A vertical ram ends its travel on polyurethane buffers, which stand on the narrow edges of a carriage plate. The buffer is wider than the edge, so its base needs support.

- Plate edge: 24 mm wide, with an M8 thread 18 mm deep in its middle.
- Buffer: 50 mm base, with an M8 stud 20 mm long that must keep at least 12 mm of thread in the plate.
- A run at full speed presses with about 20 kN, spread over the base.
- The part must not bend for good.
- It is held only by the buffer's stud.
- 80 a year.

The buffer overhangs the edge by 13 mm on each side, and that overhang decides the thickness. 20 kN over a 50 mm circle is 10.2 MPa. On a strip 13 mm long this gives 10.2 × 13²/2 = 860 Nmm per mm of width. A 5 mm plate then sees about 207 MPa, under the 235 MPa yield of S235; 4 mm would see 323 MPa and bend.

Thicker would cost thread. At 5 mm the stud still has 15 mm in the carriage plate.

So it is a plain disc, 50 mm across like the buffer's base, with a 9 mm hole. Laser cutting gives it its whole shape in one step.

The part in FreeCAD (millimetres):

```python
"""Buffer seat. Bears the whole base of a Z buffer."""

import FreeCAD as App
import Part
from FreeCAD import Vector

Z_BUFFER_D = 50
BUFFER_SEAT_T = 5
CLEAR = {3: 3.4, 4: 4.5, 5: 5.5, 6: 6.6, 8: 9, 10: 11, 12: 13.5, 16: 17.5, 20: 22}

seat = Part.makeCylinder(Z_BUFFER_D / 2, BUFFER_SEAT_T)
seat = seat.cut(Part.makeCylinder(CLEAR[8] / 2, BUFFER_SEAT_T))

result = seat
Part.show(result)
```
